At the top of the left column of a wearable arm support, a 3 mm cord pulling up to 325 N turns forward over a ball-bearing sheave, 27 mm across, 7 mm wide and 24 mm at its pitch line, on a 5 × 24 mm dowel, knurled at one end to hold it, that sees 520 N; this part houses them outdoors, 50 a year. From the top of the column's outer wall, along a line drooping outward at 14 degrees, a 2.5 mm strip, which comes up the wall under a 1 mm thick cable tie 9 mm down, lies just under the line with M4 holes at 26 and 63 mm, a 14 mm spar runs 15.5 mm below it and ends at 35 mm, and the sheave's centre is 48 mm out, 19 mm below and 8 mm ahead, its nearly level axle toed 7 degrees back. The cord climbs in from behind at 34 degrees through a ceramic eyelet (flange 12.5 mm, body 8 mm) and leaves between 67 degrees below level and 31 above.

The sheave follows the cord while the body follows the drooping spar, so the pocket lies askew in the barrel. Sintered PA12 makes that in one piece; milling would need several odd setups.

The barrel is 25 mm across and ends 70 mm out, with a flat top for the strip. Its root is cut back to clear the strip and the tie on the wall, which leaves it about 65 mm long. A 14.2 mm bore ends 35.5 mm out, is about 29 mm deep on its axis, and takes the spar with room for adhesive. The bolt at 26 mm crosses that bore, so it can pin the spar too.

The pocket clears the sheave by 0.3 mm at each side and 0.6 mm at the rim, so a slack 3 mm cord cannot drop beside it. The front is open for the cord's whole sweep. Cheeks and bosses carry the dowel over about 16 mm, and 520/(5 × 16) = 6.5 MPa suits nylon. A 3 mm hole behind the dowel lets a punch drive it out.

The eyelet's seat is 16 mm back from where the cord meets the groove, square to the incoming cord, so the cord runs straight into the groove.

CAD program (FreeCAD, mm):

```python
"""Left guide."""

import math
import FreeCAD as App
import Part
from FreeCAD import Vector

RIGHT, LEFT = 1, -1
SIDES = (RIGHT, LEFT)
TUBE_D = 25
GUIDE_DROOP = 14
GUIDE_L = 70
GUIDE_T = 2.5
GUIDE_DROP = 14
GUIDE_SEAM = 25
COLLAR_DROP = 9
TIE_T = 1
GUIDE_BOLTS = (26, 63)
GUIDE_NUT_SEAT = 10
SPAR_D = 14
SPAR_DROP = 15.5
SPAR_SPAN = (-18, 35)
SHEAVE_AT, SHEAVE_TILT, SHEAVE_TOE, GUIDE_AXLE_L = (48, 8, 5), 1, 7, 24
MOUTH_RISE, MOUTH_BACK = 34, 16  # the eyelet stands a little proud of the barrel
CORD_D = 3
RING_D = 12.5
RING_BODY = 8
RING_L = 4.5
RING_BORE = 4.2
IDLER_R = 12
IDLER_W = 7
IDLER_PIN = 5
IDLER_D = 2 * IDLER_R + CORD_D
POCKET_PLAY = 0.6  # too close for a slack cord to leave the groove
POCKET_R = IDLER_D / 2 + POCKET_PLAY
POCKET_W = IDLER_W + POCKET_PLAY
CLEAR = {3: 3.4, 4: 4.5, 5: 5.5, 6: 6.6}

X, Y, Z = Vector(1, 0, 0), Vector(0, 1, 0), Vector(0, 0, 1)


def sin(angle):
    return math.sin(math.radians(angle))


def cos(angle):
    return math.cos(math.radians(angle))


def tan(angle):
    return math.tan(math.radians(angle))


def at(origin, z, x):
    return App.Placement(Vector(*origin), App.Rotation(x, z.cross(x), z, "ZXY"))


def move(x, y, z):
    return App.Placement(Vector(x, y, z), App.Rotation())


def turn(axis, angle):
    return App.Placement(Vector(0, 0, 0), App.Rotation(axis, angle))


def point(place, *xyz):
    return place.multVec(Vector(*xyz))


def way(place, *xyz):
    return place.Rotation.multVec(Vector(*xyz))


def rod(start, along, d, length):
    return Part.makeCylinder(d / 2, length, Vector(*start), along)


def block(x, y, z):
    """A box between the limits given for each axis."""
    return Part.makeBox(x[1] - x[0], y[1] - y[0], z[1] - z[0], Vector(x[0], y[0], z[0]))


LEVEL = turn(Y, -GUIDE_DROOP)


def guide_wheel(hand):
    """In the guide, on its sheave: +Z outward along the axle, +X up."""
    x, ahead, below = SHEAVE_AT
    return move(x, hand * ahead, -GUIDE_DROP - below) * LEVEL * turn(Z, -hand * SHEAVE_TOE) * turn(Y, -SHEAVE_TILT) * at((0, 0, 0), X, Z)


def on_sheave(hand, angle):
    """On the sheave's pitch circle, so many degrees ahead of its top: +Y runs back along the cord."""
    return guide_wheel(hand) * turn(Z, -hand * angle) * move(IDLER_R, 0, 0) * turn(X, 90 - 90 * hand)


def guide_mouth(hand):
    """On the eyelet's seat, +Z out of it. The cord, lying on the throat's inner side, runs on a tangent into the sheave's groove."""
    return on_sheave(hand, -MOUTH_RISE) * at((0, MOUTH_BACK, hand * (RING_BORE - CORD_D) / 2), Y, X)


GUIDE_CORNER = 2 * GUIDE_T * tan(45 + GUIDE_DROOP / 2)
CHEEK_T, AXLE_BOSS = 2.4, 11
SPAR_NOTCH, POCKET_LIP = 10, 4.5  # the tie's recess opens into the spar's bore, and the sheave's pocket ends in a blunt lip


def ring_seat(part, mouth, depth):
    """Cuts the seat of a ceramic eyelet: a face for its flange, and a hole that is far wider than the cord."""
    part = part.cut(rod(mouth.Base, way(mouth, 0, 0, 1), RING_D + 0.4, 2 * RING_D))
    return part.cut(rod(mouth.Base, way(mouth, 0, 0, -1), RING_BODY + 0.2, depth))


hand = LEFT

wheel, mouth = guide_wheel(hand), guide_mouth(hand)
axle = way(wheel, 0, 0, 1)
inward = way(wheel, 0, 0, -1)
down = Vector(0, 0, -1)

part = rod((0, 0, -GUIDE_DROP), X, TUBE_D, GUIDE_L)
part = part.makeChamfer(1, [max(part.Edges, key=lambda e: e.CenterOfMass.x)])
for s in SIDES:
    part = part.cut(rod((0, s * TUBE_D / 2 * cos(GUIDE_SEAM), TUBE_D / 2 * sin(GUIDE_SEAM) - GUIDE_DROP), X, 1, GUIDE_L))
part = part.fuse(rod(point(wheel, 0, 0, -POCKET_W / 2 - CHEEK_T), axle, IDLER_D, POCKET_W + 2 * CHEEK_T)).removeSplitter()
part = part.fuse(rod(point(wheel, 0, 0, -GUIDE_AXLE_L / 2), axle, AXLE_BOSS, GUIDE_AXLE_L + 2)).removeSplitter()
part = part.common(block((-TUBE_D, GUIDE_L + TUBE_D), (-2 * TUBE_D, 2 * TUBE_D), (-GUIDE_DROP - TUBE_D / 2 - 1, -GUIDE_T)))
part = part.fuse(rod(mouth.Base, way(mouth, 0, 0, -1), RING_D, RING_L)).removeSplitter()
for recess in (
    block((-TUBE_D, GUIDE_T + 0.3), (-TUBE_D, TUBE_D), (-2 * TUBE_D, 0)),
    block((0, GUIDE_CORNER), (-TUBE_D, TUBE_D), (-COLLAR_DROP - TIE_T, 0)),
    block((0, GUIDE_CORNER), (-SPAR_NOTCH / 2, SPAR_NOTCH / 2), (-SPAR_DROP, 0)),
):
    part = part.cut(recess.transformed(LEVEL.toMatrix()))
part = part.cut(rod((0, 0, -SPAR_DROP), X, SPAR_D + 0.2, SPAR_SPAN[1] + 0.5))
for x in GUIDE_BOLTS:
    part = part.cut(rod((x, 0, 0), down, CLEAR[4], 2 * TUBE_D))
    part = part.cut(rod((x, 0, -GUIDE_DROP - GUIDE_NUT_SEAT), down, 11, TUBE_D))

# The sheave's pocket: round below the sheave, open ahead, behind and above
corners = [
    Vector(up, -hand * ahead, -POCKET_W / 2)
    for up, ahead in (
        (POCKET_R * cos(30), -POCKET_R / 2),
        (TUBE_D, -POCKET_R / 2),
        (TUBE_D, TUBE_D),
        (-POCKET_R, TUBE_D),
        (-POCKET_R, -TUBE_D),
        (-POCKET_LIP, -TUBE_D),
        (-POCKET_LIP, -math.sqrt(POCKET_R**2 - POCKET_LIP**2)),
    )
]
middle = Vector(POCKET_R * cos(60), hand * POCKET_R * sin(60), -POCKET_W / 2)
arc = Part.Arc(corners[-1], middle, corners[0]).toShape()
outline = Part.Wire(Part.makePolygon(corners).Edges + [arc])
pocket = Part.Face(outline).extrude(Vector(0, 0, POCKET_W))
part = part.cut(pocket.transformed(wheel.toMatrix()))

part = part.cut(rod(point(wheel, 0, 0, GUIDE_AXLE_L / 2), inward, IDLER_PIN, GUIDE_AXLE_L))
part = part.cut(rod(point(wheel, 0, 0, -GUIDE_AXLE_L / 2), inward, IDLER_PIN + 0.6, GUIDE_AXLE_L))
part = part.cut(rod(wheel.Base, axle, 3, GUIDE_AXLE_L))  # for a punch, to drive the axle out when a sheave is changed
part = ring_seat(part, mouth, MOUTH_BACK)

result = part.removeSplitter()
Part.show(result)
```
